This part hangs the five-objective turret under the head of our wafer microscope; 40 a year. Datum: optical axis at the head's underside, y towards the operator.
- Head: M4 threads at x ±52, y -12 and 14, and a 20 mm light path, which narrows to 18 in the turret.
- Turret axis: leans 15°, top towards the operator, and crosses the optical axis 61 up. Plane P, square to it, is 85 below the crossing.
- Turret: two 626 bearings, from 3 below P, on a 6 x 16 shoulder screw with M5 end. Its 88 teeth lie 1 to 7 below P.
- NEMA 11 motor: 54 behind the turret axis, pinion teeth 9 to 15 from its face.
- Click plunger, M8 x 16, on P: 36 from that axis, 72° from x.
- M3 side screws 4 above P: gear cover (44 inside) 54 behind that axis, sensor 19, on the -x side only.

Loaded turret: 1.2 kg; the image must stay steady.

Turret, motor and light path must keep their places to each other, so I cut all their seats in one block of 6061. The slanted faces are milled on an angle plate, and the part is anodised black, which also dulls stray light.

The body is a wedge, 44 mm wide to fit the gear cover. Its lower face is plane P. Ears 8 mm thick widen it to 116 at the top for the four M4 screws.

A boss, 9 mm across and 3 high, touches only the bearing's inner ring. The shoulder screw enters a reamed hole by 16 - 12 = 4 mm. The hole is 5 deep, so the screw's head clamps the bearings before the shoulder can bottom.

The motor stands on a ledge 8 mm thick, which puts its pinion level with the turret's teeth. These pass 1 mm below the ledge, so the motor's M2.5 heads are sunk 3 mm. Left proud, the front two would hit the teeth.

The model, in OpenSCAD:

```openscad
// Nosepiece carrier. A wedge under the head: its slanted face carries the turret and the motor.
// The origin is on the optical axis, 410 below the head's underside; x and y are the brief's.

$fn = 96;
eps = 0.01;

WAFER_T = 0.725;
FOCUS_Z = 306;
M25_CLEARANCE = 2.9;
M4_CLEARANCE = 4.5;

MOTOR_PILOT = 22;

BENCH_Z = [395, 410];
OBJECTIVES = 5;
PARFOCAL = 60;
NOSE_TILT = 15;
NOSE_R = 27;
NOSE_CONE = NOSE_R / sin(NOSE_TILT);  // from an objective's shoulder to where all their axes meet
NOSE_APEX_Z = FOCUS_Z + WAFER_T + PARFOCAL + NOSE_CONE;
NOSE_DROP = 85;  // from there to the carrier's face
NOSE_MODULE = 1;
NOSE_TEETH = 88;
PINION_TEETH = 20;
NOSE_MOTOR_Y = -NOSE_MODULE * (NOSE_TEETH + PINION_TEETH) / 2;
NOSE_MOTOR_T = 8;
NOSE_MOTOR_HOLES = 11.5;  // NEMA 11
NOSE_MOTOR_SINK = 3;
NOSE_AXLE_THREAD = 5;
CLICK_R = 36;
CLICK_THREAD = 8;
CLICK_L = 16;
NOSE_SENSOR_Y = -19;
CARRIER_W = 44;
PLATE_W = 116;
PLATE_T = 8;
PLATE_FRONT = -20;
CORNER_R = 6.5;

top = BENCH_Z[1];
slope = tan(NOSE_TILT);

// The carrier's [y, z] of a point given square to the slanted face
function on_nose(y, z) = [
    y * cos(NOSE_TILT) + (z - NOSE_DROP) * sin(NOSE_TILT),
    NOSE_APEX_Z - y * sin(NOSE_TILT) + (z - NOSE_DROP) * cos(NOSE_TILT)
];

step = on_nose(-36, 8);
back = on_nose(44, 0)[0];

// Places children on the carrier's face, z pointing into the wedge
module nose_at() {
    translate([0, 0, NOSE_APEX_Z])
        rotate([-NOSE_TILT, 0, 0])
            translate([0, 0, -NOSE_DROP])
                children();
}

// A hole up along z, open at its start
module bore(d, depth) {
    translate([0, 0, -eps])
        cylinder(d = d, h = depth + eps);
}

module wedge() {
    rotate([90, 0, 90])
        linear_extrude(CARRIER_W, center = true)
            polygon([
                [step[0] + (top - step[1]) * slope, top],
                step,
                on_nose(-72, 8),
                on_nose(8 * slope - 72, 0),
                on_nose(44, 0),
                [back, top]
            ]);
}

module plate() {
    translate([-PLATE_W / 2, PLATE_FRONT, top - PLATE_T])
        cube([PLATE_W, back - PLATE_FRONT, PLATE_T]);

    // A cutter's radius in the inside corners
    translate([0, PLATE_FRONT - CORNER_R, top - PLATE_T])
        linear_extrude(PLATE_T)
            difference() {
                translate([-CARRIER_W / 2 - CORNER_R, 0])
                    square([CARRIER_W + 2 * CORNER_R, CORNER_R + 1]);
                for (side = [-1, 1])
                    translate([side * (CARRIER_W / 2 + CORNER_R), 0])
                        circle(CORNER_R);
            }
}

module motor_holes() {
    translate([0, NOSE_MOTOR_Y, 0]) {
        bore(MOTOR_PILOT, NOSE_MOTOR_T + eps);
        for (x = [-1, 1], y = [-1, 1])
            translate([x * NOSE_MOTOR_HOLES, y * NOSE_MOTOR_HOLES, 0]) {
                bore(M25_CLEARANCE, NOSE_MOTOR_T + eps);
                bore(5.5, NOSE_MOTOR_SINK);
            }
    }
}

module side_taps() {
    // Sensor screw
    translate([-CARRIER_W / 2, NOSE_SENSOR_Y, 4])
        rotate([0, 90, 0])
            bore(3, 6);

    // Gear cover screws
    for (side = [-1, 1])
        translate([side * CARRIER_W / 2, NOSE_MOTOR_Y, 4])
            rotate([0, -side * 90, 0])
                bore(3, 7);
}

difference() {
    union() {
        wedge();
        plate();
        nose_at()
            translate([0, 0, -3])
                cylinder(d = 9, h = 4);
    }

    translate([0, 0, top - 40])
        cylinder(d = 18, h = 40 + eps);

    // Carrier screws
    for (x = [-52, 52], y = [-12, 14])
        translate([x, y, top - PLATE_T])
            bore(M4_CLEARANCE, PLATE_T + eps);

    nose_at() {
        motor_holes();
        side_taps();

        // Axle
        translate([0, 0, -3]) {
            bore(6, 5);
            bore(NOSE_AXLE_THREAD, 16);
        }

        rotate([0, 0, 360 / OBJECTIVES])
            translate([CLICK_R, 0, 0])
                bore(CLICK_THREAD, CLICK_L + 4);  // M8
    }
}
```
